The sensor board of a motor's optical encoder needs a carrier. Datum: the face that the carrier seats on, at the shaft's axis; z rearward.

- Housing below: pilot bore 24, 2.5 deep; locating hole 2.2 at (-10.5, -18); room 50 across.
- Dust cover above: three spigots, 4.6 across and 1.2 long, at radius 20, at 60, 180 and 300 degrees. M2.5 screws through them clamp the stack.
- Sensor board: 1 mm thick, with 1.9 mm holes at (17.5, 8) and (11, -6.5). It must shift by 0.2 mm any way for alignment before it is bonded. Ten soldered pins, two rows of five at 1.27 pitch, hang 1.3 mm below it at radius 19.2, -29 degrees; the rows run square to the radius.
- A turning hub, 15 mm across, runs through the middle.

Keep the board's seat within 2.5 mm of the datum; a shim sets the final gap. The place reaches 100 °C, and play would show as position error. Yearly need: 50,000.

Play is the enemy here, and so is creep at 100 °C. Glass-filled PPS stays stiff at that heat and moulds all the pegs and openings in one shot.

A moulded pilot can't match a 24 mm bore without play, so it is 23.8 mm across with six small ribs that reach 24.08 mm. They crush by 0.04 mm as it is pushed in, and centre it. A 2 mm peg sets the angle within 0.3 degrees, as its 2.2 mm hole leaves it 0.1 mm each way; once the screws are tight, their clamping keeps the carrier from turning.

The plate is 1.8 mm thick, which keeps the board's pins 0.5 mm off the housing; a slot lets them hang through. Two 1.5 mm pegs stand in the board's 1.9 mm holes and allow exactly the 0.2 mm of shift each way. They are no taller than the board, so nothing sticks up toward the disc.

The 20.4 mm bore clears the hub by 2.7 mm a side and leaves the pilot a 1.7 mm wall. Three 4.8 mm holes take the dust cover's spigots.

CAD program (build123d, mm):

```python
"""Encoder base."""

import math
from build123d import *

LEAD_IN = 0.4
GRIP = 0.04  # interference of a press fit
SHOULDER_BORE = 24
ENCODER_D = 48.8
BASE_T = 1.8
BASE_BORE = 20.4
BASE_PILOT_H = 2
CRUSH_RIBS, CRUSH_RIB_D = 6, 1.2  # hold the pilot without play
CLOCK_PEG_D = 2
CLOCK_XY = (-10.5, -18)
ENCODER_SCREW_R = 20
RING_SPIGOT_D = 4.6
MOULD_PLAY = 0.2
SUB_BOARD_T = 1
SUB_PEG_D = 1.5
SUB_PEGS = ((17.5, 8), (11, -6.5))
LINK_R, LINK_ANGLE = 19.2, -29
LINK_PITCH = 1.27
LINK_ROWS = 5
ON_BASE = (Align.CENTER, Align.CENTER, Align.MIN)


def polar(radius, angle):
    return radius * math.cos(math.radians(angle)), radius * math.sin(math.radians(angle))


ENCODER_HOLES = [polar(ENCODER_SCREW_R, 60 + 120 * k) for k in range(3)]
LINK_PLACE = Rot(0, 0, LINK_ANGLE) * Pos(LINK_R, 0)


def half_section(points, rounds=(), radius=0):
    """A section to revolve about z, from (r, z) corners; those in rounds are filleted."""
    with BuildSketch(Plane.XZ) as section:
        with BuildLine():
            Polyline(*points, close=True)
        make_face()
        if rounds:
            fillet([section.vertices().sort_by_distance((*p, 0))[0] for p in rounds], radius)
    return section.sketch


with BuildPart() as base:
    Cylinder(ENCODER_D / 2, BASE_T, align=ON_BASE)
    with BuildSketch():
        Circle((SHOULDER_BORE - MOULD_PLAY) / 2)
        with Locations(CLOCK_XY):
            Circle(CLOCK_PEG_D / 2)
    extrude(amount=-BASE_PILOT_H)
    chamfer(base.edges().group_by(Axis.Z)[0], 3 * LEAD_IN / 4)
    rib = CRUSH_RIB_D / 2
    with PolarLocations(SHOULDER_BORE / 2 + GRIP - rib, CRUSH_RIBS):
        add(revolve(half_section([(0, 0), (rib, 0), (rib, rib - BASE_PILOT_H), (0, -BASE_PILOT_H)]), Axis.Z, mode=Mode.PRIVATE))
    with BuildSketch(Plane.XY.offset(BASE_T)):
        with Locations(SUB_PEGS):
            Circle(SUB_PEG_D / 2)
    extrude(amount=SUB_BOARD_T)
    with BuildSketch():
        with Locations(ENCODER_HOLES):
            Circle((RING_SPIGOT_D + MOULD_PLAY) / 2)
        with Locations(LINK_PLACE):  # clears the sensor board's soldered pins
            RectangleRounded(3 * LINK_PITCH, (LINK_ROWS + 1) * LINK_PITCH, LINK_PITCH / 2)
    extrude(amount=BASE_T, mode=Mode.SUBTRACT)
    Cylinder(BASE_BORE / 2, 2 * (BASE_T + BASE_PILOT_H), mode=Mode.SUBTRACT)

result = base.part
```
